One piece has two jobs on our crop sprayer: it closes the clamp round a landing leg, and it carries a corner of the spray tank. Datum is the axis of the leg, an 18 mm tube lying level. Above it sits a saddle with M4 threads 13 mm to either side, its face 0.4 mm above the axis. The tank's boss stands 28 mm to one side, with its top 14 mm below the axis and a 9 mm deep M5 thread. Its screw is an M5 x 20, put in from above with a long driver. The tank pulls down with 87 N at 3 g, and the landing gear with all it carries adds about 25 N. Chemicals drip here. Four per machine, 400 a year.

I extend the clamp's cap sideways into a tail, which saves a separate bracket. The piece is 52 mm long: 18 mm past the leg's axis on one side and 34 mm on the tank's side, 6 mm beyond the boss's centre.

The underside lies flat at 14 mm, level with the boss, so the whole piece is one simple profile milled from 11 mm thick 6061. Below the leg 5 mm remain. The tank hangs 15 mm outside the nearer M4 screw, which makes 87 x 15 = 1.3 N m. At most half of that reaches the thin section under the leg, and bends it with about 14 MPa, which is little for 6061. The top stops 0.4 mm below the axis, which leaves a 0.8 mm gap to the saddle for clamping. The body is 13.6 mm high at the tank's 5.5 mm hole, so the M5 x 20 screw enters the boss by 6.4 mm and doesn't bottom.

The part in OpenSCAD (millimetres):

```openscad
// Tank hanger. The cap of a leg clamp; the tank hangs from its tail at -y.

$fn = 96;

CLEAR_4 = 4.5;  // ISO 273 clearance holes
CLEAR_5 = 5.5;
LEAD = 0.5;  // lead-in chamfer of bores and spigots
SPLIT = 0.8;  // closing gap between two clamp halves
LEG_CLAMP_W = 36;
LEG_CLAMP_T = 11;
LEG_CLAMP_BOLTS = 26;
LEG_D = 18;
HOOP_Y = 128;
BOSS_Y = 100;
HANGER_H = 14;
HANGER_END = 6;
SIDES = [1, -1];
eps = 0.01;

HANGER_HOLES = [
    [BOSS_Y - HOOP_Y, CLEAR_5],
    for (s = SIDES) [s * LEG_CLAMP_BOLTS / 2, CLEAR_4]
];  // y and diameter


// The lead-in of a bore whose mouth lies at the origin and looks along +z.
module lead_in(d, lead = LEAD) {
    translate([0, 0, -lead - eps])
        cylinder(r1 = d / 2 - eps, r2 = d / 2 + lead + eps, h = lead + 2 * eps);
}

module clamp_outline(d, width, height, tail = 0) {
    difference() {
        offset(r = 1) offset(delta = -1)
            translate([-width / 2 - tail, -height])
                square([width + tail, height - SPLIT / 2]);
        circle(d = d);
    }
}

module hanger_outline() {
    clamp_outline(LEG_D, LEG_CLAMP_W, HANGER_H,
                  tail = HOOP_Y - BOSS_Y + HANGER_END - LEG_CLAMP_W / 2);
}

module hanger() {
    thick = LEG_CLAMP_T;

    difference() {
        rotate([90, 0, 90])
            linear_extrude(height = thick, center = true)
                hanger_outline();

        for (s = SIDES)
            translate([s * thick / 2, 0, 0])
                rotate([0, s * 90, 0])
                    lead_in(LEG_D);

        for (hole = HANGER_HOLES)
            translate([0, hole[0], -HANGER_H - eps])
                cylinder(d = hole[1], h = HANGER_H + 2 * eps);
    }
}

hanger();
```
